- Closes the rear end of a servo motor over its resolver, against wood dust and splashes (IP54).
- Datum: the sealing face, z positive away from the motor.
- Motor end: 100 mm square with cut corners, 62 mm left of each side; four M4 threads on a 100 mm circle, on the diagonals; flat gasket with a rim about 4.5 mm wide.
- Inside, on the axis: resolver, 52.4 mm across, to z = 20.6; turning shaft end, 10 mm, to z = 24.6.
- Clamps round the resolver reach 32.6 mm sideways, up to z = 3.1; their screw heads reach 31.1 mm, up to z = 6.1.
- Wires on one diagonal, 31 mm from the axis, to z = 23.5.
- Room behind the motor: 40 mm. No load but handling.
- Taken off for resolver service.
- Earthed through its four screws, whose heads are 7.6 mm across; the rubber gasket insulates it from the motor.
- 2,000 a year.

The cover has thin walls, no fitted faces and a flat gasket, so it can be die-cast to size in A380 and only painted. That saves any machining. The seats of the four screw heads are masked, 9 mm across, and stay bare, because paint there could cut the cover off from earth.

A flange 3 mm thick follows the motor's outline. On it stands a hood 71 mm across with cut corners and a 2.2 mm wall. Inside it is about 67 mm wide at the sealing face, which clears the clamps by 0.7 mm. The cut corners still leave room for the wires on the diagonal.

The whole is 29 mm high. Inside that gives 26.8 mm, 2.2 mm more than the turning shaft end needs. All sides have 3 degrees of draft, inside and out, so the wall stays even and the part leaves the die. The four screw holes are cored, from 4.8 mm at the sealing face to 4.5 mm outside, and need no drilling.

The model, in build123d:

```python
"""Rear cover."""

import math
from build123d import *

DIAGONALS = (45, 135, 225, 315)
HOUSING_SIDE = 100
REAR_FLAT = 62
COVER_CIRCLE = 100
COVER_HOLE = 4.5
COVER_FLANGE, COVER_L, HOOD_SIDE, HOOD_FLAT, HOOD_DRAFT, COVER_WALL = 3, 29, 71, 41, 3, 2.2
ON_FLOOR = (Align.CENTER, Align.CENTER, Align.MIN)


def polar(radius, angle):
    return radius * math.cos(math.radians(angle)), radius * math.sin(math.radians(angle))


def on_circle(diameter, angles):
    return [polar(diameter / 2, a) for a in angles]


def blends(points):
    """For each (x, y) or (x, y, radius) corner of an outline: the corner itself, or start, middle and end of its arc."""
    out = []
    for k, (x, y, *radius) in enumerate(points):
        here = Vector(x, y)
        back, on = ((Vector(*p[:2]) - here).normalized() for p in (points[k - 1], points[(k + 1) % len(points)]))
        half = math.acos(back.dot(on)) / 2
        out.append([here + back * (r / math.tan(half)) for r in radius] + [here + (back + on).normalized() * (r / math.sin(half) - r) for r in radius]
                   + [here + on * (r / math.tan(half)) for r in radius] or [here])
    return out


def rounded(points):
    arcs = blends(points)
    edges = [Edge.make_line(before[-1], arc[0]) for before, arc in zip(arcs[-1:] + arcs, arcs) if (before[-1] - arc[0]).length > 1e-6]
    face = Face(Wire(edges + [Edge.make_three_point_arc(*arc) for arc in arcs if len(arc) == 3]))
    return face if face.normal_at().Z > 0 else -face


def octagon_points(side, flat):
    a, b = side / 2, flat / 2
    return [(a, -b), (a, b), (b, a), (-b, a), (-a, b), (-a, -b), (-b, -a), (b, -a)]


def octagon(side, flat, radius, z=0):
    return Pos(0, 0, z) * rounded([(*p, radius) for p in octagon_points(side, flat)])


inset = 2 * COVER_WALL - 2 * COVER_FLANGE * math.tan(math.radians(HOOD_DRAFT))
with BuildPart(mode=Mode.PRIVATE) as room:
    extrude(octagon(HOOD_SIDE - inset, HOOD_FLAT - inset * math.tan(math.pi / 8), 2.5), COVER_L - COVER_WALL, taper=HOOD_DRAFT)
    fillet(room.edges().group_by(Axis.Z)[-1], 1)
with BuildPart() as cover:
    extrude(octagon(HOUSING_SIDE, REAR_FLAT, 1.5), COVER_FLANGE, taper=HOOD_DRAFT)
    extrude(octagon(HOOD_SIDE, HOOD_FLAT, 3, COVER_FLANGE), COVER_L - COVER_FLANGE, taper=HOOD_DRAFT)
    fillet(cover.edges().group_by(Axis.Z)[-1], 1.2)
    fillet([e for e in cover.edges() if abs(e.center().Z - COVER_FLANGE) < 1e-3], 1)
    add(room.part, mode=Mode.SUBTRACT)
    with Locations(*on_circle(COVER_CIRCLE, DIAGONALS)):
        Cone(COVER_HOLE / 2 + 0.15, COVER_HOLE / 2, COVER_FLANGE, align=ON_FLOOR, mode=Mode.SUBTRACT)

result = cover.part
```
